A fighting robot's torso turns 80° each way on this vertical shaft, which carries 6.7 N m of turning torque at peak and 24 N m of bending from a blow on the head, and passes a four-wire cable in a bush 13.8 mm thick. Measured down from the face on which the torso's yoke stands, with four M3 screws at (±9, ±11) and y rearward (mm), the shaft runs in two 20 × 32 × 7 bearings with a spacer between them, from 9.5 to 25.5, held by a ring of 29 bore whose screw heads reach up to 6; below them, down to 37, sits a 19.98 bore gear with a 3 × 3 × 10 key, held by a standard circlip. A fixed rubber buffer, 14 in diameter and 25 behind the axis, reaches from 7.6 up to 0.6 and must stop the turn 2° past each end, and a cover that turns with the shaft stands 24.4 in front of the axis; 50 a year.

One turned piece joins yoke, bearings and gear. Its bore is 14 mm for the cable's bush. The 20 mm tube that remains sees 24,000 / 597 = 40 MPa in bending. The thin place is the key seat, with only 1.2 mm of wall under it, so I take 7075-T6.

The journal is 20.005 mm, a light press in the bearings and a firm one in the gear. A 23 mm neck forms the shoulder above the upper bearing and passes through the retaining ring. A groove of 19 × 1.3 mm takes the circlip under the gear.

The flange is 57 mm in diameter and 5 thick, and clears the ring's screw heads by about 1 mm. A curved notch in its rim, 15.9 mm wide with end centres 160° apart, leaves the buffer about 0.9 mm at each end of the range. That is the 2° asked for. A flat at 23.5 mm clears the cover in front.

Lathe work comes first; notch, flat and key seat are then milled.

The model, in CadQuery:

```python
"""Waist spindle. Its lower end is z = 0, the face under the yoke z = 42; y points rearward.
PELVIS_Z, GEAR_Z, BEARING_TOP, SPINDLE_END and SPINDLE_TOP are heights above the floor on which the robot stands."""

import math

import cadquery as cq

LEAD_IN = 0.4  # chamfer on the flange's upper edge
SHAFT_PRESS = 0.005
PELVIS_Z = 326
WAIST_BEARING, WAIST_LIP, WAIST_SPACER = (20, 32, 7), 1.5, 2  # two 6804
BEARING_TOP = PELVIS_Z + WAIST_LIP + 2 * WAIST_BEARING[2] + WAIST_SPACER
SPINDLE_END, SPINDLE_TOP, SPINDLE_BORE, SPINDLE_NECK, SPINDLE_FLANGE, SPINDLE_FLANGE_T = 311, 353, 14, 23, 57, 5
SPINDLE_HOLES, SPINDLE_FLAT = [(x, y) for x in (-9, 9) for y in (-11, 11)], 23.5  # a flat on the flange clears the cover in front
KEY = (3, 10)
KEY_SEAT = 1.8
CLIP_GROOVE, CLIP_T = (19, 1.3), 1.2  # DIN 471 20 x 1.2
GEAR_Z = 316
YAW_RANGE = 80
YAW_NOTCH_R = 25.3
YAW_NOTCH_W = 15.875
YAW_NOTCH = (90 - YAW_RANGE, 90 + YAW_RANGE)


def polar(radius, angle):
    return radius * math.cos(math.radians(angle)), radius * math.sin(math.radians(angle))


def arc_slot(radius, width, first, last, start, end):
    """A slot about z whose round ends are centred at the angles first and last."""
    inner, outer, middle = radius - width / 2, radius + width / 2, (first + last) / 2
    return (
        cq.Workplane("XY", origin=(0, 0, start))
        .moveTo(*polar(outer, first))
        .threePointArc(polar(outer, middle), polar(outer, last))
        .tangentArcPoint(polar(inner, last), relative=False)
        .threePointArc(polar(inner, middle), polar(inner, first))
        .tangentArcPoint(polar(outer, first), relative=False)
        .close()
        .extrude(end - start)
    )


WAIST_JOURNAL = WAIST_BEARING[0] + SHAFT_PRESS
SPINDLE_L = SPINDLE_TOP - SPINDLE_END
GEAR_L = PELVIS_Z + WAIST_LIP - GEAR_Z
CLIP_Z, KEY_Z, KEY_X = GEAR_Z - CLIP_GROOVE[1] - SPINDLE_END, GEAR_Z + GEAR_L / 2 - SPINDLE_END, WAIST_BEARING[0] / 2 - KEY_SEAT
# (diameter, z)
SPINDLE = [(WAIST_BEARING[0] - 1.04, 0), (WAIST_BEARING[0] - 0.04, 0.5), (WAIST_BEARING[0] - 0.04, CLIP_Z + 0.1), (WAIST_JOURNAL, CLIP_Z + CLIP_T),
           (WAIST_JOURNAL, BEARING_TOP - SPINDLE_END), (SPINDLE_NECK, BEARING_TOP - SPINDLE_END), (SPINDLE_NECK, SPINDLE_L - SPINDLE_FLANGE_T), (SPINDLE_FLANGE, SPINDLE_L - SPINDLE_FLANGE_T),
           (SPINDLE_FLANGE, SPINDLE_L - LEAD_IN), (SPINDLE_FLANGE - 2 * LEAD_IN, SPINDLE_L)]

spindle = (
    cq.Workplane("XZ")
    .polyline([(0, 0), *[(d / 2, z) for d, z in SPINDLE], (0, SPINDLE_L)])
    .close()
    .revolve(360, (0, 0), (0, 1))
    .faces(">Z")
    .workplane(origin=(0, 0, SPINDLE_L))
    .hole(SPINDLE_BORE)
    .pushPoints(SPINDLE_HOLES)
    .hole(3)
)

clip_groove = (
    cq.Workplane("XY", origin=(0, 0, CLIP_Z))
    .circle(SPINDLE_NECK / 2)
    .circle(CLIP_GROOVE[0] / 2)
    .extrude(CLIP_GROOVE[1])
)
yaw_notch = arc_slot(YAW_NOTCH_R, YAW_NOTCH_W, *YAW_NOTCH, SPINDLE_L - SPINDLE_FLANGE_T, SPINDLE_L)
flat = (
    cq.Workplane("XY")
    .box(SPINDLE_FLANGE, SPINDLE_FLANGE, SPINDLE_L, centered=(True, False, False))
    .translate((0, -SPINDLE_FLAT - SPINDLE_FLANGE, 0))
)
key_seat = cq.Workplane("YZ", origin=(KEY_X, 0, KEY_Z)).slot2D(KEY[1], KEY[0], 90).extrude(KEY[0])

result = spindle.cut(clip_groove).cut(yaw_notch).cut(flat).cut(key_seat)
```
